- One of two front landing legs of a camera drone. It also closes the motor housing above it and shelters a radio antenna.
- Measured from the rotor's axis at floor level, x outward along the arm, z up.
- Housing: round, 27.6 mm across, open underside at z 42.5, with pilot holes for 1.7 mm screws at x 1, y ±10.
- Rubber foot: 6 mm across, 2 mm thick, standing on the floor at x -10.
- Antenna strip: 26 x 3.6 x 0.6 mm, upright, its lead coming from the housing.
- When the arm folds, the leg's side comes to rest on the body about 11 mm inboard of the axis and 4 mm beside the arm's centre line, near z 11.5. This ends the swing.
- Worst landing: the whole 7.9 N on one leg.
- 60,000 a year; the same leg left and right.

A metal leg would screen the antenna, so it is moulded in PC-ABS, which lets radio waves through and bears knocks.

The top is a cap, 27.6 mm across and 2.8 mm thick, that shuts the housing. Below it the leg tapers from about 13 x 14 mm to 6.8 x 8.4 mm at the foot, thickest where a landing bends it most. It leans about 15° inward to put the foot at x -10 and its side where the body stops the fold.

The leg is hollow, with 1.4 mm walls and a 3 mm floor, and opens upward through the cap. The antenna goes in from there. In the mould the part is tilted by 15°, so that the leg stands along the pull and the core comes straight out. The 2.2 mm screw holes follow that tilt. Being symmetrical across the arm, it fits both sides.

CAD program (build123d, mm):

```python
"""Leg. Closes the front pod from below, and leans in toward the body."""

import math
from build123d import *

DRAFT = 0.6
SMALL_CLEAR = 2.0
FRONT = dict(pivot=(40.5, 54), heading=34.2, length=134.2, knuckle=8, root=52.2, top=55.5, rim=42.5, pod=58.5, fold=-1, swing=122.7, way=6.5)
POD_R = 13.8
LEG_SCREWS = [(1, 10), (1, -10)]
LEG_TIP, LEG_LEAN, FOOT_H = -10, 15, 2
SUB = Mode.SUBTRACT
PLANES = {"x": lambda at: Plane.YZ.offset(at), "y": lambda at: Plane.XZ.offset(-at), "z": lambda at: Plane.XY.offset(at)}


def slope(degrees):
    return math.tan(math.radians(degrees))


def rect(u0, u1, v0, v1, r=0):
    return [(u0, v0, r), (u1, v0, r), (u1, v1, r), (u0, v1, r)]


def outline_edges(points, plane, inset):
    """Lines and arcs round the points, with their corner radii, moved inward by inset."""
    spots = [Vector(p[0], p[1]) for p in points]
    turn = math.copysign(1, sum(a.cross(b).Z for a, b in zip(spots, spots[1:] + spots[:1])))
    corners = []
    for k, (spot, point) in enumerate(zip(spots, points)):
        a, b = (spot - spots[k - 1]).normalized(), (spots[(k + 1) % len(spots)] - spot).normalized()
        na, nb = Vector(-a.Y, a.X) * turn, Vector(-b.Y, b.X) * turn
        tip = spot + (na + nb) * (inset / (1 + na.dot(nb)))
        if len(point) < 3 or not point[2]:
            corners.append([tip])
            continue
        radius = max(point[2] - inset * math.copysign(1, a.cross(b).Z * turn), 0.2)
        half = math.acos(a.dot(b)) / 2
        leg = radius * math.tan(half)
        corners.append([tip - a * leg, tip + (b - a).normalized() * radius * (1 / math.cos(half) - 1), tip + b * leg])
    edges = []
    for corner, following in zip(corners, corners[1:] + corners[:1]):
        if len(corner) == 3:
            edges.append(Edge.make_three_point_arc(*map(plane.from_local_coords, corner)))
        edges.append(Edge.make_line(*map(plane.from_local_coords, (corner[-1], following[0]))))
    return edges


def outline(points, plane=Plane.XY, inset=0.0):
    return Wire(outline_edges(points, plane, inset))


def wall_face(low, high):
    """The face between two edges: a plane or a cone where they allow it, else ruled."""
    a, b, c, d = low @ 0, low @ 1, high @ 1, high @ 0
    if low.geom_type == GeomType.LINE and abs((b - a).cross(d - a).normalized().dot(c - a)) < 1e-8:
        return Face(Wire.make_polygon([a, b, c, d]))
    if low.geom_type == GeomType.CIRCLE:
        normal = (a - low.arc_center).cross(low % 0).normalized()
        if (high.arc_center - low.arc_center).cross(normal).length < 1e-8 and (low % 0 - high % 0).length + (low % 1 - high % 1).length < 1e-8:
            return Face.revolve(Edge.make_line(a, d), math.degrees(low.length / low.radius), Axis(low.arc_center, normal))
    return Face.make_surface_from_curves(low, high)


def ruled(*rings):
    """The solid through rings of edges."""
    walls = [wall_face(*edges) for low, high in zip(rings, rings[1:]) for edges in zip(low, high)]
    return Solid(Shell([Face(Wire(rings[0])), *walls, Face(Wire(rings[-1]))]))


class Taper(BasePartObject):
    """A ruled loft through (level, outline) or (level, outline, inset) rows along an axis."""

    def __init__(self, rows, axis="z", inset=0.0, mode=Mode.ADD):
        super().__init__(ruled(*[outline_edges(r[1], PLANES[axis](r[0]), inset + sum(r[2:])) for r in rows]), mode=mode)


class Boss(BasePartObject):
    """A round boss from its root a to its tip b, where it is d across."""

    def __init__(self, d, a, b, axis="z", draft=DRAFT, mode=Mode.ADD):
        start = PLANES[axis](a).origin
        plane, length = Plane(start, z_dir=PLANES[axis](b).origin - start), abs(b - a)
        solid = Solid.make_cone(d / 2 + length * slope(draft), d / 2, length, plane) if draft else Solid.make_cylinder(d / 2, length, plane)
        super().__init__(solid, mode=mode)


class Bore(Boss):
    """A hole from its mouth a to its floor b, where it is d across."""

    def __init__(self, d, a, b, axis="z", draft=0):
        super().__init__(d, a, b, axis, draft, SUB)


class Turned(BasePartObject):
    """A (radius, z) outline revolved about z."""

    def __init__(self, points, mode=Mode.ADD):
        super().__init__(Solid.revolve(Face(outline(points, Plane.XZ)), 360, Axis.Z), mode=mode)


LEG_CAP = 2.8
LEG = [(FOOT_H, rect(LEG_TIP - 3.4, LEG_TIP + 3.4, -4.2, 4.2, 2)), (FRONT["rim"] - LEG_CAP + 0.5, rect(-6.2, 7.2, -7, 7, 2.6))]


def leg_hollow(grow=0.0):
    """The room for the antenna, run on through the cap."""
    (z0, low), (z1, high) = LEG
    at = lambda z: (z, [tuple(a + (b - a) * (z - z0) / (z1 - z0) for a, b in zip(p, q)) for p, q in zip(low, high)])
    return Taper([at(FOOT_H + 3 - grow), at(FRONT["rim"] + 1)], inset=1.4 - grow, mode=Mode.PRIVATE)


top = FRONT["rim"]
with BuildPart() as part:
    Turned([(0, top), (POD_R, top), (POD_R - 0.5, top - 1.5, 2), (POD_R - 1.9, top - LEG_CAP, 2), (0, top - LEG_CAP)])
    Taper(LEG)
    add(leg_hollow(), mode=SUB)
    with Locations(*LEG_SCREWS):
        Bore(3.4, top - LEG_CAP - 0.1, top - 1.5, draft=LEG_LEAN + 3)
    with Locations(*[Location((x, y, top - 0.75), (0, LEG_LEAN, 0)) for x, y in LEG_SCREWS]):
        Bore(SMALL_CLEAR + 0.2, -1.1, 2)

result = part.part
```
